Between the worm and the planetary stage of a small track drive there is one rotating part to design. It turns on a fixed 3 mm steel shaft at about 160 rpm, in grease, and passes on 0.10 N m, with 0.174 at peak.

Take the worm's axis as zero along the shaft. The worm is brass, single-start, right-handed, module 0.5, 8 mm pitch diameter, and its axis crosses 12 mm from the shaft. At the other end, three 15-tooth spur planets of module 0.5 circle the shaft on a 7.5 mm radius, from -18.65 to -12.25. A wall from -11.85 to -9.85 lies between, with a 9.3 mm hole. Thrust faces stand at +2.2 and -18.85. The planets are already in place when this part is pushed in through the wall. 100,000 a year.

Both gears are settled by their centres. With the worm, 2 x 12 - 8 = 16 mm of pitch diameter makes 32 teeth. With the planets, 15 teeth fit inside the 7.5 mm orbit. One acetal moulding carries both, so no joint between them has to pass the torque.

The worm's end is 4 mm wide. Its teeth are helices at the worm's 3.6 degree lead angle, with round roots, and the piece turns out of the mould. At peak, 0.174 N m / 8 mm = 21.8 N bends a tooth with 21.8 / (4 x 0.5 x 0.36) = 30 MPa, about half of acetal's yield.

An 8.6 mm hub joins the two and clears the hole in the wall. The spur teeth have a 0.4 mm chamfer at their free end, to find their way between the planets. The bore is a close 3.2 mm only for 6.5 mm under the worm wheel; the planets centre the other end. Length leaves 0.2 mm at each thrust face.

The model, in build123d:

```python
"""Worm wheel. Z runs along the shaft; the worm's axis lies at z = 81.85, and the planets below it."""

import math
from functools import cache
from build123d import *

DRAFT, FINE_DRAFT = 1, 0.6
HALF = 103.5  # only sizes the helper plane in blended
CASE_SPLIT = 70
CASE_Z1 = 72
RUNNING_BORE = 3.2
LAND = 6.5
MODULE, BACKLASH = 0.5, 0.1
SUN_TEETH = 15
WORM_WHEEL_TEETH = 32
GEAR_Z = 63.2
TOOTH_LEAD = 0.4  # chamfer on the ends of teeth that slide into mesh
WORM_D = 8
WORM_WHEEL_W = 4
MOTOR_FLATS = 18.3
MOTOR_PAD_GAP = 0.7
WORM_Z = CASE_Z1 + MOTOR_PAD_GAP + MOTOR_FLATS / 2


def edges_at(shape, z):
    """The edges that lie level at this height."""
    return shape.edges().filter_by(lambda edge: all(abs((edge @ t).Z - z) < 0.001 for t in (0, 0.5, 1)))


def blended(solid, narrow, wide, tip, root):
    """A drafted solid between two heights: rounded with tip at its narrow end, and coved with root into the floor at its wide end."""
    if tip:
        solid = solid.fillet(tip, edges_at(solid, narrow))
    if root:
        plan = Face.make_rect(8 * HALF, 8 * HALF, level(wide))
        floor = Solid.extrude(plan, (0, 0, wide - narrow))
        standing = solid.fuse(floor).solid()
        solid = standing.fillet(root, [e for e in edges_at(standing, wide) if e.length < 7 * HALF or e.geom_type != GeomType.LINE]).cut(floor).solid()
    return solid


def pull(sketch, amount, draft=DRAFT, mode=Mode.ADD, tip=0, root=0):
    """Extrudes a level sketch up or down, thinning by the draft as it goes; tip and root are radii at its narrow and its wide end."""
    solids = []
    for face in sketch.faces():
        solid, z = Solid.extrude(face, (0, 0, amount)), face.center().Z
        if draft:
            sides = [f for f in solid.faces() if f.bounding_box().size.Z > abs(amount) / 2]
            solid = solid.draft(sides, Plane(face.center(), z_dir=(0, 0, amount)), draft)
        solids.append(blended(solid, *((z, z + amount) if draft < 0 else (z + amount, z)), tip, root))
    add(solids, mode=mode)


def level(z):
    return Plane.XY.offset(z)


def rounds(places, d, z0, z1, draft=0, mode=Mode.ADD, tip=0, root=0):
    """Round bosses that are d across at z0 and, with draft, grow toward z1; tip and root are radii at z0 and z1."""
    r0, r1, high, low = d / 2, d / 2 + abs(z1 - z0) * math.tan(math.radians(draft)), abs(z1 - z0), level(min(z0, z1))
    boss = Solid.make_cone(*((r0, r1) if z0 < z1 else (r1, r0)), high, low) if draft else Solid.make_cylinder(r0, high, low)
    with Locations(*places):
        add(blended(boss, z0, z1, tip, root), mode=mode)


def holes(places, d, z0, z1, draft=0, tip=0):
    rounds(places, d, z0, z1, draft, Mode.SUBTRACT, tip)


def turned(points, mode=Mode.ADD, at=(0, 0)):
    """Revolves a half section of (radius, z) or (radius, z, fillet) about the upright through at."""
    with BuildSketch(Plane((*at, 0), x_dir=(1, 0, 0), z_dir=(0, -1, 0))) as section:
        add(outline(points))
    revolve(section.sketch, Axis((*at, 0), (0, 0, 1)), mode=mode)


def outline(points):
    """The face inside (x, y) or (x, y, corner radius)."""
    with BuildSketch() as shape:
        Polygon(*[p[:2] for p in points], align=None)
        for x, y, radius in (p for p in points if len(p) > 2 and p[2]):
            fillet(shape.vertices().sort_by_distance((x, y, 0))[0], radius)
    return shape.sketch


def polar(r, degrees):
    return r * math.cos(math.radians(degrees)), r * math.sin(math.radians(degrees))


def gear(teeth, tip=None, root=None, thinner=BACKLASH / 2, round_root=False):
    """An involute outline of 20 degrees with a tooth on +x."""
    pitch = MODULE * teeth / 2
    base, tip, root = pitch * math.cos(math.radians(20)), tip or pitch + MODULE, root or pitch - 1.25 * MODULE
    involute = lambda r: math.tan(a := math.acos(min(base / r, 1))) - a
    half = lambda r: math.degrees((math.pi * MODULE / 2 - thinner) / (2 * pitch) + involute(pitch) - involute(r))
    low, step = max(base, root), 360 / teeth
    with BuildSketch() as wheel:
        with BuildLine():
            for a in (k * step for k in range(teeth)):
                for side in (-1, 1):
                    ThreePointArc(*[polar(r, a + side * half(r)) for r in (low, (low + tip) / 2, tip)])
                    if low > root and not round_root:
                        Line(polar(root, a + side * half(low)), polar(low, a + side * half(low)))
                Line(polar(tip, a - half(tip)), polar(tip, a + half(tip)))
                if round_root:
                    ThreePointArc(polar(low, a + half(low)), polar(pitch - 1.4 * MODULE, a + step / 2), polar(low, a + step - half(low)))
                else:
                    Line(polar(root, a + half(low)), polar(root, a + step - half(low)))
        make_face()
    return wheel.sketch


SUN_HUB_D = MODULE * (SUN_TEETH + 2)
WORM_WHEEL_Z0, WORM_WHEEL_Z1 = WORM_Z - WORM_WHEEL_W / 2, WORM_Z + WORM_WHEEL_W / 2
CENTRE = [(0, 0)]


def bearing_bore(z0, land, z1):
    """A plain land between the heights in land, eased with draft toward both ends."""
    holes(CENTRE, RUNNING_BORE, *land)
    for start, end in zip(land, (z0, z1)):
        if abs(end - start) > 0.01:
            holes(CENTRE, RUNNING_BORE, start, end, FINE_DRAFT)


def tooth_lead(teeth, z, way):
    """Chamfers the ends of the teeth at z; the gear lies on the side of way."""
    tip = MODULE * (teeth + 2) / 2
    turned([(tip - 1.8 * MODULE, z), (tip + 1, z), (tip + 1, z + way * TOOTH_LEAD), (tip, z + way * TOOTH_LEAD)], Mode.SUBTRACT)


@cache
def make_worm_wheel():
    """Worm wheel and sun in one. The wheel's teeth are right-handed helices at the worm's lead angle."""
    twist = math.degrees(WORM_WHEEL_W * (MODULE / WORM_D) / (MODULE * WORM_WHEEL_TEETH / 2))
    with BuildPart() as wheel:
        teeth = Pos(0, 0, WORM_WHEEL_Z0) * Rot(0, 0, -twist / 2) * gear(WORM_WHEEL_TEETH, round_root=True).face()
        add(Solid.extrude_linear_with_rotation(teeth, (0, 0, WORM_WHEEL_Z0), (0, 0, WORM_WHEEL_W), twist))
        rounds(CENTRE, SUN_HUB_D + 0.1, CASE_SPLIT + 0.1, WORM_WHEEL_Z0, DRAFT)
        pull(Pos(0, 0, GEAR_Z) * gear(SUN_TEETH), CASE_SPLIT + 0.1 - GEAR_Z, 0)
        tooth_lead(SUN_TEETH, GEAR_Z, 1)
        turned([(3.7, WORM_WHEEL_Z1), (3.9, WORM_WHEEL_Z1 - 2), (5.6, WORM_WHEEL_Z1 - 2), (5.8, WORM_WHEEL_Z1)], Mode.SUBTRACT)
        bearing_bore(GEAR_Z, (WORM_WHEEL_Z1 - LAND, WORM_WHEEL_Z1), WORM_WHEEL_Z1)  # the planets centre the sun
    return wheel.part


result = make_worm_wheel()
```
